The carriage of a linear slide must trip slotted optical switches that stand beside its base. Design the piece that passes through their gaps.

Heights are from the base's underside, and distances out are from the carriage's vertical side face, in mm. That face runs from 46.5 to 71 high and has two M3 threads, 15 apart, at height 56.5. A switch's gap is open at the top and lies 4 to 9 out. The gap's bottom is at 33, its light beam at 39, and the switch's top at 44. Nothing may reach more than 12 out.

The carriage passes at up to 2 m/s and brakes at up to 23 m/s². The switch needs the beam blocked for at least 2 ms. Clean, dry room; 1,000 a year.

The blade must hang below the carriage and stand off from its face, so the sheet takes two bends: outward at the carriage's lower edge, then down. It is 1 mm stainless 304, laser cut, and needs no coating.

The blade is 8 wide, which blocks the beam for 4 ms at 2 m/s. It ends at height 35.5, 3.5 below the beam and 2.5 above the gap's bottom.

It lies 7 to 8 out, not in the gap's middle. The two bends need that distance so that the plate clears the bending die. The cost is that only 1 mm is left on the gap's outer side, so the switch has to be set with care.

The mounting plate is 24 wide for the two screws. Slits 1.2 wide beside the blade's root end 1 mm above the bend, so the bend doesn't tear or twist the plate.

The part in build123d (millimetres):

```python
"""Flag. Its plate lies against y = 0."""

from build123d import *

CLEAR = {3: 3.4, 4: 4.5, 5: 5.5}  # clearance holes
WING_OUT = 45
FLAG_T, FLAG_BEND, FLAG_W, FLAG_TOP, FLAG_FOOT, FLAG_R = 1, 1, 24, 63.5, 46, 2
FLAG_SCREW_X, FLAG_SCREW_Z = 7.5, 56.5
BLADE_W, BLADE_STEP_Z, BLADE_FOOT, BLADE_RELIEF = 8, 47.5, 35.5, 1.2
BLADE_Y = 52.5
BLADE_ROOT = BLADE_STEP_Z + FLAG_BEND  # where its first bend starts
RELIEF_TOP = BLADE_ROOT + FLAG_T
Z = Vector(0, 0, 1)
SIDES = (-1, 1)
FLAG_HOLES = [(s * FLAG_SCREW_X, FLAG_SCREW_Z) for s in SIDES]


def both_sides(half):
    """An outline that is symmetric about its upright axis, from its right half, foot first."""
    return half + [(-p[0], *p[1:]) for p in reversed(half)]


def outline(corners):
    """A face in a sketch of its own from corners (u, v) or (u, v, radius)."""
    with BuildSketch() as shape:
        Polygon(*[c[:2] for c in corners], align=None)
        for u, v, r in [c for c in corners if len(c) > 2]:
            fillet(shape.vertices().sort_by_distance((u, v, 0))[0], r)
    return shape.sketch


def across(y):
    """The plane of x and z at y; it extrudes toward -y."""
    return Plane.XZ.offset(-y)


def flag_outline(tab_end):
    """The flag's plate, with its tab running down to tab_end between two reliefs."""
    x, relief, r = BLADE_W / 2, BLADE_W / 2 + BLADE_RELIEF, BLADE_RELIEF / 3
    return both_sides([(x, tab_end), (x, RELIEF_TOP, r), (relief, RELIEF_TOP, r), (relief, FLAG_FOOT), (FLAG_W / 2, FLAG_FOOT, FLAG_R / 2), (FLAG_W / 2, FLAG_TOP, FLAG_R)])


def strip(middle, thickness, bend):
    """The section of a bent sheet, from the corners of its middle line; all bends are square."""
    points = [Vector(p) for p in middle]
    normals = [Z.cross((b - a).normalized()) for a, b in zip(points, points[1:])]
    edges = []
    for s in SIDES:
        row = [points[0] + normals[0] * s * thickness / 2]
        row += [p + (m + n) * s * thickness / 2 for p, m, n in zip(points[1:], normals, normals[1:])]
        row += [points[-1] + normals[-1] * s * thickness / 2]
        radii = [(), *[(bend if m.cross(n).Z * s > 0 else bend + thickness,) for m, n in zip(normals, normals[1:])], ()]
        edges.append([(p.X, p.Y, *r) for p, r in zip(row, radii)])
    return outline(edges[0] + edges[1][::-1])


plate, blade, step = -FLAG_T / 2, WING_OUT - BLADE_Y, BLADE_STEP_Z - FLAG_T / 2
with BuildPart() as flag:
    with BuildSketch(across(0)):
        add(outline(flag_outline(BLADE_ROOT)))
        with Locations(*FLAG_HOLES):
            Circle(CLEAR[3] / 2, mode=Mode.SUBTRACT)
    extrude(amount=FLAG_T)
    with BuildSketch(Plane.YZ):
        add(strip([(plate, RELIEF_TOP), (plate, step), (blade, step), (blade, BLADE_FOOT)], FLAG_T, FLAG_BEND))
    extrude(amount=BLADE_W / 2, both=True)

result = flag.part
```
